This part stiffens the lower front edge of a bench oven's sheet-metal cabinet, where the door's lower hinge is attached. x runs from the cabinet's left wall, y backward from the rear face of the front plate, z up from the floor pan.

- It backs the front plate and takes that plate's 3.5 mm tapping screw at x 300, z 11.8.
- It lies on the floor pan. The pan's front rim, 4.8 high, stands directly in front of y 0.
- A tapped steel pad, x 526 to 576 and y 3.3 to 22.3, sits on it. Two M5 screws come up from below at x 538 and 564, y 12.8.
- Through them the door exerts 130 N downward, 37 mm in front of the screws, and 100 N sideways.
- Free room: x 142.5 to 586.5, y up to 27.5, z up to 23.
- Indoor use, painted cabinet; 2,000 a year.

The hinge load is 130 x 37 = 4.8 N m, and it tries to roll the front edge of a thin floor. An angle answers this: one leg doubles the floor under the pad, the other stands up behind the front plate and stiffens the edge.

I laser-cut it from 1.21 mm DC01 and fold it once. It is spot-welded to the floor, then powder-coated with the cabinet. It runs from x 143 to 585, nearly the full width, so the load spreads along the floor.

The lying leg reaches back to y 26, which leaves 3.7 mm behind the pad for its weld. The upright leg is 22 high and ends 1 mm below the limit. A 2.7 mm hole in it lets the tapping screw cut its own thread. The two hinge holes are 5.5 mm, so the M5 screws pass freely and pull only on the pad.

The part in CadQuery (millimetres):

```python
"""Lower rail. x is the brief's; y = 0 is the front face of the front plate, 1.21 in front of the brief's datum,
and z = 0 is the bench, 26.21 below the top of the floor pan."""

import cadquery as cq

GA18 = 1.21
CLEAR = {2.9: 3.2, 3: 3.4, 3.5: 4, 4: 4.5, 5: 5.5, 6: 6.6}  # clearance holes by screw size
PILOT = {2.9: 2.3, 3.5: 2.7}  # for tapping screws
WIDTH = 590
HEIGHT = 432
FOOT_H = 25
TOP = FOOT_H + HEIGHT
FLOOR = FOOT_H + GA18
HOOD_R = 5
RAIL_FACE, RAIL_LEG = 22, 26
PARTITION_X = 141
RAIL_X = (PARTITION_X + 2, WIDTH - HOOD_R)
RAIL_SCREW_X, RAIL_SCREW_Z = 300, (FOOT_H + 13, TOP - 13)
AXIS_X = 360
PIVOT_X = 208
PIVOT_Y = -23
HINGE_SCREWS = [(-30, 37), (-4, 37)]
HINGE_HOLES = [(AXIS_X + PIVOT_X + x, PIVOT_Y + y) for x, y in HINGE_SCREWS]


# A rail along x: one leg lies on the floor, the other faces the front.
rail = (
    cq.Workplane("YZ", origin=(RAIL_X[0], GA18, FLOOR))
    .moveTo(RAIL_LEG, 0)
    .lineTo(2 * GA18, 0)
    .tangentArcPoint((0, 2 * GA18), relative=False)
    .lineTo(0, RAIL_FACE)
    .lineTo(GA18, RAIL_FACE)
    .lineTo(GA18, 2 * GA18)
    .tangentArcPoint((2 * GA18, GA18), relative=False)
    .lineTo(RAIL_LEG, GA18)
    .close()
    .extrude(RAIL_X[1] - RAIL_X[0])
)

screw_hole = (
    cq.Workplane("XZ", origin=(0, GA18, 0))
    .center(RAIL_SCREW_X, RAIL_SCREW_Z[0])
    .circle(PILOT[3.5] / 2)
    .extrude(-GA18)
)
hinge_holes = (
    cq.Workplane("XY", origin=(0, 0, FLOOR))
    .pushPoints(HINGE_HOLES)
    .circle(CLEAR[5] / 2)
    .extrude(GA18)
)

result = rail.cut(screw_hole).cut(hinge_holes)
```
